Eight a year, please: the outer panels of the robot's rear bay. Two stand on the sides and two at the back, and one design should serve all four places. They keep fingers of 12 mm and stray parts away from valves and hoses but let air through, and they stiffen the open tube frame behind them.

Heights are from the floor. The frame behind each panel is 130 mm wide. It has a tube at the bottom from 80 to 100 mm and one at the top from 363 to 383 mm, with 20 mm wide uprights along both edges at the sides, but only along the outer edge at the back. A 2 mm top sheet lies on the upper tube, and its cut edge should be covered. On the side panels a small gusset is also fixed at 180 mm height, 30 mm forward of the centre line. All fixing is done from outside.

A flat sheet riveted round its border stiffens a tube frame in shear, so this is a 130 x 305 mm panel of 2 mm 5052. It is laser-cut and powder-coated, with its edges broken on a router. It runs from 80 to 385 mm, which covers the top sheet's edge.

Twelve 4.1 mm holes allow three blind rivets along each edge. One more takes the gusset's tip. All places get the same pattern, and a hole that one place does not need stays empty.

The openings are 8 mm, too small for a 12 mm finger. They stand in staggered rows with at least 7 mm of metal between them, so the sheet keeps its stiffness. All 72 lie inside the frame's opening, where none is blocked by a tube or weakens a riveted edge.

The part in CadQuery (millimetres):

```python
"""Bay wall."""

import cadquery as cq

RIVET_HOLE = 4.1  # for ISO 15977 blind rivets, 4 mm
SHEET = 2
HALF_Y = 298
FRAME_Z = 80  # underside of the tubes
TUBE = 20
BAY_TOP = 383  # underside of the top deck
WALL_W, WALL_ROW, WALL_COLUMN = 130, (-38, 0, 38), (130, 235, 340)
WALL_Y = HALF_Y - WALL_W / 2
WALL_HOLE, WALL_PITCH = 8, (26, 16)
GUSSET_APEX = (203, 180)
SIDES = (1, -1)

BAY_RAIL_Z = BAY_TOP - TUBE / 2
WALL_POST = (WALL_W - TUBE) / 2
WALL_RIVETS = [(u, z) for u in WALL_ROW for z in (FRAME_Z + TUBE / 2, BAY_RAIL_Z)] + [(side * WALL_POST, z) for side in SIDES for z in WALL_COLUMN]
GUSSET_TIP = (GUSSET_APEX[0] - WALL_Y, GUSSET_APEX[1])

wall = (
    cq.Workplane("XY", origin=(0, (FRAME_Z + BAY_TOP + SHEET) / 2, 0))
    .box(WALL_W, BAY_TOP + SHEET - FRAME_Z, SHEET)
    .edges("|Z")
    .fillet(2)
    .faces(">Z")
    .workplane(origin=(12, 244, 0))
    .rarray(*WALL_PITCH, 3, 14)
    .hole(WALL_HOLE)
    .faces(">Z")
    .workplane(origin=(12, 244, 0))
    .rarray(*WALL_PITCH, 2, 15)
    .hole(WALL_HOLE)
    .faces(">Z")
    .workplane(origin=(0, 0, 0))
    .pushPoints(WALL_RIVETS + [GUSSET_TIP])
    .hole(RIVET_HOLE)
)

result = wall
```
